- Seals the underside of a slim air valve to its base, keeping every air way apart from the next and from the electrical plug.
- Datum: x from the valve's middle; y rearward, with the valve's front at 9 and its rear at 107.
- Valve: 10.3 mm wide, flat underneath; the next one stands 0.3 mm away.
- Gap to the base: 0.8 mm, fixed by two hard pads, 4.6 mm across, round the M2 screws at y 12 and 70. Each pad has a flat 0.9 mm ahead of its centre. The screw's insert, 3 mm across and as high as the pad, stands 0.6 mm out past that flat.
- Main ports: five, 6.6 × 3.6 mm, at y 33, 39.5, 46, 52.5 and 59.
- Pilot feed, 1.4 mm: x −3.1, y 72.2. Pilot vents, 1.2 mm: y 82 and 96.5, sealed on steel faces 4.5 mm across.
- Plug: 6.4 mm square, y 89.25.
- Air at 7 bar, proof 21; −5 to 50 °C; IP65.
- 140,000 needed yearly.

One moulded piece replaces nine separate rings, which a fitter could lose when changing a valve.

The pads hold the valve 0.8 mm off the base. The web is 0.8 mm thick to fill that gap, and beads round the openings rise to 1.04 mm. Screwing the valve down squeezes them by 0.24/1.04 = 23 %, however hard the screws are turned. The beads need a mould, and NBR seals well over this temperature range.

Between two main ports there is 2.9 mm of web. Each bead takes 0.48 mm, so neighbouring beads stay 1.9 mm apart and seal separately. Round each 1.2 mm vent the bead is about 2.2 mm across and lands wholly on the 4.5 mm steel face.

Openings round the pads have 0.05 mm of play, so the pads locate the gasket. At 10.2 mm wide, it stays inside the valve's sides.

The rear vent lies 26.5 mm behind the last screw. There the squeeze depends on the valve's stiffness and needs a leak test.

CAD program (CadQuery, mm):

```python
"""Valve gasket."""

import cadquery as cq

DEPTH = 107
VALVE_WEB, BEAD_W, BEAD_RISE = 0.8, 0.6, 1.3  # gasket of a valve; bead sizes in webs, squeezed 23%
PILOT_YS = (82, 96.5)
CONTACT_Y, SHROUD = sum(PILOT_YS) / 2, 3.2  # middle and half width of a valve's plug
CAP_Y = 9
MOUNT_YS = (12, 70)
PORT_PITCH, PORT_SLOT = 6.5, (6.6, 3.6)
PORT_YS = [33 + PORT_PITCH * k for k in range(5)]
PILOT_FEED = (-3.1, 72.2)

HEIGHT = VALVE_WEB * BEAD_RISE


def rect(u0, u1, v0, v1, height, r):
    return (
        cq.Workplane(origin=((u0 + u1) / 2, (v0 + v1) / 2, 0))
        .rect(u1 - u0, v1 - v0)
        .extrude(height)
        .edges("|Z")
        .fillet(r)
    )


def discs(d, *centres):
    return cq.Workplane().pushPoints(centres).circle(d / 2).extrude(HEIGHT)


def windows(margin=0):
    """The port slots, the plug's opening and the pilot holes, widened all round by the margin"""
    u, v = (size / 2 + margin for size in PORT_SLOT)
    half = SHROUD + 0.1 + margin
    openings = rect(-half, half, CONTACT_Y - half, CONTACT_Y + half, HEIGHT, 0.3 + margin)
    for y in PORT_YS:
        openings = openings.union(rect(-u, u, y - v, y + v, HEIGHT, 0.8 + margin))
    return (
        openings
        .union(discs(1.4 + 2 * margin, PILOT_FEED))
        .union(discs(1.2 + 2 * margin, *[(0, y) for y in PILOT_YS]))  # the last two seal on the valve's steel faces
    )


def squeeze_limit(y, play=0):
    """The pad that a valve is screwed down on; the front one's flat leaves more web at the gasket's front edge"""
    r, flat = 2.3 + play, 0.9 + play
    x = (r**2 - flat**2) ** 0.5
    return (
        cq.Workplane(origin=(0, y, 0))
        .moveTo(-x, -flat)
        .threePointArc((0, r), (x, -flat))
        .close()
        .extrude(HEIGHT)
    )


# A web with a sealing bead round each window
result = (
    rect(-5.1, 5.1, CAP_Y - 0.2, DEPTH - 0.3, VALVE_WEB, 1)
    .union(windows(BEAD_W * VALVE_WEB))
    .cut(windows())
    .cut(discs(3.1, *[(0, y) for y in MOUNT_YS]))
)
for mount_y in MOUNT_YS:
    result = result.cut(squeeze_limit(mount_y, 0.05))
```
